The output shaft of a gear reducer turns at 141 rpm in both directions. Its datum is the shoulder of the free end; distances run inwards from there.

- Free end, outside the datum: 35 k6 x 70 mm, 10 x 8 x 60 mm key, M12 end thread for drawing couplings on.
- Seal lip, 40 mm, between 5 and 15 mm.
- Bearing, 40 mm bore, at 20 to 38 mm; it holds the shaft endwise.
- Wheel, 40 mm bore, hub at 71 to 119 mm, 12 x 8 x 45 mm key. The shaft is pushed through it from the free end's side.
- Spacer to 126 mm, then a bearing with 35 mm bore to 143 mm and a 0.5 mm shim, both fitted from the inner end.
- Another part turns from 151 mm.
- Loads: 194 N m, 425 at starts; 3 kN sideways at the middle of the free end.
- 4,000 a year.

Pushing the shaft through its wheel sets the order of steps: 35 mm at the inner end, 40 at the wheel, then a 48 mm collar that stops the wheel on one side and the outer bearing on the other. Towards the free end it steps down to 40 and 35 mm.

It is turned from tempered 42CrMo4 bar. The free end's key pocket is the weakest place in torsion. Taken as a 30 mm round, it sees 16 x 425,000 / (π x 30³) = 80 N/mm² at starts. The side pull bends the 37.5 mm circlip groove by the outer bearing to 32 N/mm². Both are low for this steel.

The seal track is 39.9 mm, so the bearing passes over it untouched, and only this band is induction-hardened; the thread stays soft. A second groove, near the inner end, closes the stack of wheel, spacer, bearing and shim. The M12 thread is 28 mm deep and starts in a 60 degree centre seat.

The model, in build123d:

```python
"""Output shaft, built along z from the reducer's motor face.

The datum, the shoulder of the free end, lies at z = 265; inwards is towards -z.
"""

from math import acos, cos, degrees, pi, radians, tan
from typing import NamedTuple
from build123d import *

CENTRES = 75  # from this shaft to the pinion shaft that drives it
FIT = 0.012  # interference of inner rings on k5 seats and of keys in P9 pockets
BREAK = 0.5  # chamfer on turned edges
LIP_LEAD = (1.6, 3.5)
SEAT_LEAD = (0.6, 2)
CENTRE_DEPTH = 3  # of the shafts' 60 degree centre holes


class Gear(NamedTuple):
    teeth: int
    module: float
    shift: float
    helix: float  # right-handed if positive
    width: float

    @property
    def pitch_r(self):
        return self.module * self.teeth / 2 / cos(radians(self.helix))

    @property
    def tip_r(self):
        return self.pitch_r + self.module * (1 + self.shift)

    @property
    def lead(self):
        return 2 * pi * self.pitch_r / tan(radians(self.helix))


def stage(pinion, wheel, module, shift, hand, width):
    helix = hand * degrees(acos(module * (pinion + wheel) / (2 * CENTRES)))
    return Gear(pinion, module, shift, helix, width + 2), Gear(wheel, module, -shift, -helix, width)


PINION_2, WHEEL_2 = stage(15, 58, 2, 0.3, -1, 40)
MESH_2_Z = 170
BEARINGS = {6008: (40, 68, 15), 6204: (20, 47, 14), 6304: (20, 52, 15), 6207: (35, 72, 17), 6208: (40, 80, 18)}  # ISO 15: bore, outside, width
CLIPS = {20: (19, 1.3, 1.2, 2.6), 35: (33, 1.6, 1.5, 3.9), 40: (37.5, 1.85, 1.75, 4.4),  # DIN 471 and 472: groove, its width, thickness, depth
         52: (55, 2.15, 2, 4.7), 68: (71, 2.65, 2.5, 6.1), 80: (83.5, 2.65, 2.5, 7)}
WHEEL_KEY = (12, 8, 45, 5)
END_KEY = (10, 8, 60, 5)
SHIM = 0.5
TRACK_D = 39.9  # seal tracks, 40 h11: the bearings pass over them without touching
PORT_D, PORT_PITCH = 13.16, 1.337  # Rp 1/4
PITCH = {6: 1, 8: 1.25, 12: 1.75, PORT_D: PORT_PITCH}
OUTPUT_BEARING_Z = (122, 227)
DIE_DRAFT = 1.5
NOSE_Z = 260


class Blank(NamedTuple):
    bore: float
    hub_d: float
    hub_length: float
    teeth_from: float
    rim_d: float
    web: float
    keyway: tuple  # width, and from the axis to its floor


WHEEL_2_GRIP = 0.015
BLANK_2 = Blank(40, 62, 48, 4, 100, 16, (12, 23.3))
WHEEL_2_Z = MESH_2_Z - WHEEL_2.width / 2 - BLANK_2.teeth_from
OUTPUT_Z, END_Z, END_D, END_LENGTH, END_THREAD, END_THREAD_DEPTH = 116.5, NOSE_Z + 5, 35, 70, 12, 28
END_CENTRE_DEPTH = 14  # a 60 degree seat round the thread's mouth
WHEEL_KEY_Z, END_KEY_Z = WHEEL_2_Z + BLANK_2.hub_length / 2, END_Z + END_LENGTH / 2
OUTPUT_CLIP_Z = OUTPUT_BEARING_Z[1] + BEARINGS[6208][2]
OUTPUT_TRACK = (OUTPUT_CLIP_Z + 1, END_Z)
OUTPUT_STEPS = [(35 + FIT, WHEEL_2_Z + 0.5), (BLANK_2.bore + WHEEL_2_GRIP, WHEEL_2_Z + BLANK_2.hub_length, *SEAT_LEAD), (48, OUTPUT_BEARING_Z[1]), (40 + FIT, END_Z, *LIP_LEAD), (END_D + FIT, END_Z + END_LENGTH)]
INNER_CLIP = (35, OUTPUT_BEARING_Z[0] - SHIM, -1)
OUTER_CLIP = (40, OUTPUT_CLIP_Z, 1)


def lean(depth, angle=DIE_DRAFT):
    return abs(depth) * tan(radians(angle))


def revolved(points):
    """A solid about z from (r, z) or (r, z, corner radius)."""
    with BuildPart() as part:
        with BuildSketch(Plane.XZ) as section:
            Polygon(*[point[:2] for point in points], align=None)
            for r, z, radius in (point for point in points if len(point) == 3):
                fillet(section.vertices().sort_by_distance((r, z, 0))[0], radius)
        revolve(axis=Axis.Z)
    return part.part


def tube(bore, d, z0, z1):
    return revolved([(bore / 2, z0), (d / 2, z0), (d / 2, z1), (bore / 2, z1)])


def tapped(d, depth):
    """A blind thread from z = 0 down, drilled three pitches deeper."""
    core, floor = (d - PITCH[d]) / 2, -depth - 3 * PITCH[d]
    return revolved([(0, 0), (d / 2, 0), (d / 2, -depth), (core, -depth), (core, floor), (0, floor - core / tan(radians(59)))])


def groove_span(clip):
    size, face, way = clip
    return sorted((face, face + way * CLIPS[size][1]))


def groove(clip):
    size, groove_d = clip[0], CLIPS[clip[0]][0]
    return tube(groove_d, size + 1, *groove_span(clip)) if groove_d < size else tube(0, groove_d, *groove_span(clip))


def shaft_outline(start, steps):
    """(r, z) along a stepped shaft, with a chamfer or the step's lead-in at each outer corner."""
    points, rows = [], [(0, start), *steps, (0, None)]
    for low, high in zip(rows, rows[1:]):
        before, after, z = low[0] / 2, high[0] / 2, low[1]
        depth, length = max(low, high)[2:] or (BREAK, BREAK)
        points += [(before, z), (after - depth, z), (after, z + length)] if after > before else [(before, z - length), (before - depth, z), (after, z)]
    return points


def centre_hole(end, way, depth=CENTRE_DEPTH):
    return revolved([(0, end), (lean(depth, 30), end), (0, end + way * depth)])


def make_key(key, d, z, under=0):
    """A round-ended key on x, or its pocket."""
    width, height, length, depth = key
    with BuildPart() as part:
        with BuildSketch(Plane.YZ.offset(d / 2 - depth)):
            with Locations((0, z)):
                SlotOverall(length, width - under, rotation=90)
        extrude(amount=height)
    return part.part


with BuildPart() as part:
    add(revolved(shaft_outline(OUTPUT_Z, OUTPUT_STEPS)))
    add([tube(TRACK_D, 2 * TRACK_D, *OUTPUT_TRACK), centre_hole(END_Z + END_LENGTH, -1, END_CENTRE_DEPTH)], mode=Mode.SUBTRACT)
    add([centre_hole(OUTPUT_Z, 1), groove(INNER_CLIP), groove(OUTER_CLIP), make_key(WHEEL_KEY, BLANK_2.bore, WHEEL_KEY_Z, FIT), make_key(END_KEY, END_D, END_KEY_Z, FIT)], mode=Mode.SUBTRACT)
    with Locations((0, 0, END_Z + END_LENGTH)):
        add(tapped(END_THREAD, END_THREAD_DEPTH), mode=Mode.SUBTRACT)

result = part.part
```
